- Drives one track of a pipe crawler, in the open.
- Track chain: ISO 606 10B, pitch 15.875, rollers 10.16, 9.65 mm between inner plates. The layout fixes 26 teeth.
- Datum: the shoulder of the drive shaft, 25 mm in diameter. Outward from it comes a 20 mm seat, 18.8 long, with a 6 mm key, 16 long.
- Chain centre plane: 13 mm outward from the shoulder.
- A washer, 25 mm across, and an end screw clamp the sprocket from outside.
- The fixed bearing housing ends 1 mm behind the shoulder.
- Peak torque 25 N·m either way, at 42 rpm; chain pull 380 N.
- Sewage, sand and small stones.
- The crawler is over its mass target, so weight counts.
- 120 pieces a year.

Weight and grit pull in different directions here. Solid, this wheel weighs about 0.35 kg in aluminium and 1.0 in steel. I take 7075-T6 for its strength and hard anodise it to 40 µm against sand.

The key pushes with 25 / 0.010 = 2,500 N on about 25 mm² of hub, which is 100 MPa and well inside the alloy's yield.

The toothed plate is 9 mm thick, 0.3 clear of the chain's plates on each side. Over the outer 7.5 mm each tooth narrows by 2 on both faces, so the chain finds it when it comes in off line.

A 46 mm hub, 19 long, sits off-centre: 13 mm inboard of the chain plane and 6 outboard. It stands 0.2 proud of the shaft, so the washer clamps it. Teeth and bore are milled in one set-up to run true; the keyway is broached.

The part in FreeCAD (millimetres):

```python
"""Drive sprocket. z points outward along the shaft, whose shoulder is at z = 114."""

from math import acos, cos, degrees, pi, radians, sin

import FreeCAD as App
import Part
from FreeCAD import Vector

UP = Vector(0, 0, 1)
ORIGIN = Vector(0, 0, 0)
SIDES = (-1, 1)
LEAD_IN = 0.5


def pitch_radius(pitch, teeth):
    return pitch / 2 / sin(pi / teeth)


SPROCKET_IN = 114
SPROCKET_OUT = 133
TRACK_AT = 127
TRACK_CHAIN = dict(pitch=15.875, roller=10.16)
TRACK_TEETH = 26
TOOTH_WIDE = 9
TOOTH_RELIEF = (7.5, 2)  # ISO 606: each side of a tooth tapers over that height, by so much


def polar(radius, angle):
    return Vector(radius * cos(radians(angle)), radius * sin(radians(angle)), 0)


def revolved(points):
    """The round solid of a closed (r, z) outline."""
    corners = [Vector(r, 0, z) for r, z in points]
    return Part.Face(Part.makePolygon(corners + corners[:1])).revolve(ORIGIN, UP, 360)


def section(start, end, d, edge=LEAD_IN):
    """The half section of a round piece along z."""
    r = d / 2
    return [(0, start), (r - edge, start), (r, start + edge), (r, end - edge), (r - edge, end), (0, end)]


def repeated(edges, count):
    return Part.Face(Part.Wire([edge.rotated(ORIGIN, UP, 360 * k / count) for k in range(count) for edge in edges]))


def flipped(*points):
    return [Vector(p.x, -p.y, 0) for p in points]


def tip_radius(chain, teeth):
    return pitch_radius(chain["pitch"], teeth) + 0.28 * chain["pitch"]


def sprocket_outline(chain, teeth):
    """Roller chain teeth, with a seat on the x axis."""
    pitch, step = chain["pitch"], 360 / teeth
    r, seat = pitch_radius(pitch, teeth), chain["roller"] / 2 + 0.12
    tip, flank, here, there = tip_radius(chain, teeth), pitch - seat, polar(r, 0), polar(r, step)
    angle = step - degrees(acos((tip**2 + r**2 - flank**2) / (2 * tip * r)))
    foot, top = here + (there - here) * (seat / pitch), polar(tip, angle)
    rising = [foot, there + ((foot + top) * 0.5 - there).normalize() * flank, top]
    arcs = [
        flipped(*rising)[::-1],
        [*flipped(foot), polar(r - seat, 0), foot],
        rising,
        [top, polar(tip, step / 2), polar(tip, step - angle)],
    ]
    return repeated([Part.Arc(*arc).toShape() for arc in arcs], teeth)


def track_teeth(teeth, z):
    """A track sprocket's plate about the height z, with the sides of its teeth tapered."""
    tip, half, (high, deep) = tip_radius(TRACK_CHAIN, teeth), TOOTH_WIDE / 2, TOOTH_RELIEF
    outline = sprocket_outline(TRACK_CHAIN, teeth).translated(Vector(0, 0, z - half))
    plate = outline.extrude(UP * TOOTH_WIDE)
    for s in SIDES:
        wedge = [(tip - 2 * high, half + deep), (tip + high, half - 2 * deep), (tip + high, half + deep)]
        plate = plate.cut(revolved([(r, z + s * h) for r, h in wedge]))
    return plate


def bored(d, z, depth):
    """The cutter of a bore going up from the height z, with a lead-in."""
    r = d / 2
    return revolved([(0, z), (r + LEAD_IN, z), (r, z + LEAD_IN), (r, z + depth), (0, z + depth)])


KEYWAY = {3: (1.8, 1.4), 5: (3, 2.3), 6: (3.5, 2.8)}  # DIN 6885: depth in the shaft and in the hub


def hub_keyway(seat, size, z0, z1):
    reach = seat / 2 + KEYWAY[size][1]
    return Part.makeBox(reach, size, z1 - z0, Vector(0, -size / 2, z0))


sprocket = track_teeth(TRACK_TEETH, TRACK_AT)
sprocket = sprocket.fuse(revolved(section(SPROCKET_IN, SPROCKET_OUT, 46))).removeSplitter()
sprocket = sprocket.cut(bored(20, SPROCKET_IN, SPROCKET_OUT - SPROCKET_IN))
sprocket = sprocket.cut(hub_keyway(20, 6, SPROCKET_IN, SPROCKET_OUT))

result = sprocket.removeSplitter()
Part.show(result)
```
